- Core of a rotating beater that combs feed off the end of a hopper's floor.
- Datum: the rotor's axis, midway between the hopper's side walls, which are 1,134 mm apart inside.
- Nine toothed plates, 5 mm thick, are welded round it 120 mm apart. Their tips run on a 350 mm circle and must stand at least 80 mm proud of the tube.
- An end disc is welded into each end. A shaft flange 12 mm thick is screwed onto its outside and must turn clear of the wall.
- Speed 200 rpm, peak torque 110 N m. A jam can put all of it on one tooth.
- Stalks are up to 400 mm long and must not wrap.
- Moist, acid feed. The finished rotor is painted.
- 300 a year.

Wrapping sets the diameter, not strength. A stalk that can reach right round a core ties itself on, so the girth must exceed 400 mm, which means more than 127 mm across. The teeth cap the diameter at 190 mm. A tube of 168 mm measures 528 mm round and leaves 91 mm of tooth.

At that size a 3 mm wall is ample. 110 N m on a tooth tip is 630 N. At mid-length it bends the tube with less than 200 N m, or about 3 MPa. The wall is there to take eleven welds without burning through.

The tube is S235, sawn square from stock to 1,100 mm. That leaves 17 mm at each wall, of which the shaft flange takes 12 and 5 mm stays free. It has no holes. The toothed plates and discs are located in a jig and welded on, and paint protects the mild steel.

CAD program (CadQuery, mm):

```python
"""Beater tube."""

import cadquery as cq

BEATER_TUBE_D = 168
BEATER_TUBE_T = 3
BEATER_X = 550


def round_tube(d, wall, length):
    return (
        cq.Workplane("XY")
        .workplane(offset=-length / 2)
        .circle(d / 2)
        .circle(d / 2 - wall)
        .extrude(length)
    )


result = round_tube(BEATER_TUBE_D, BEATER_TUBE_T, 2 * BEATER_X)
```
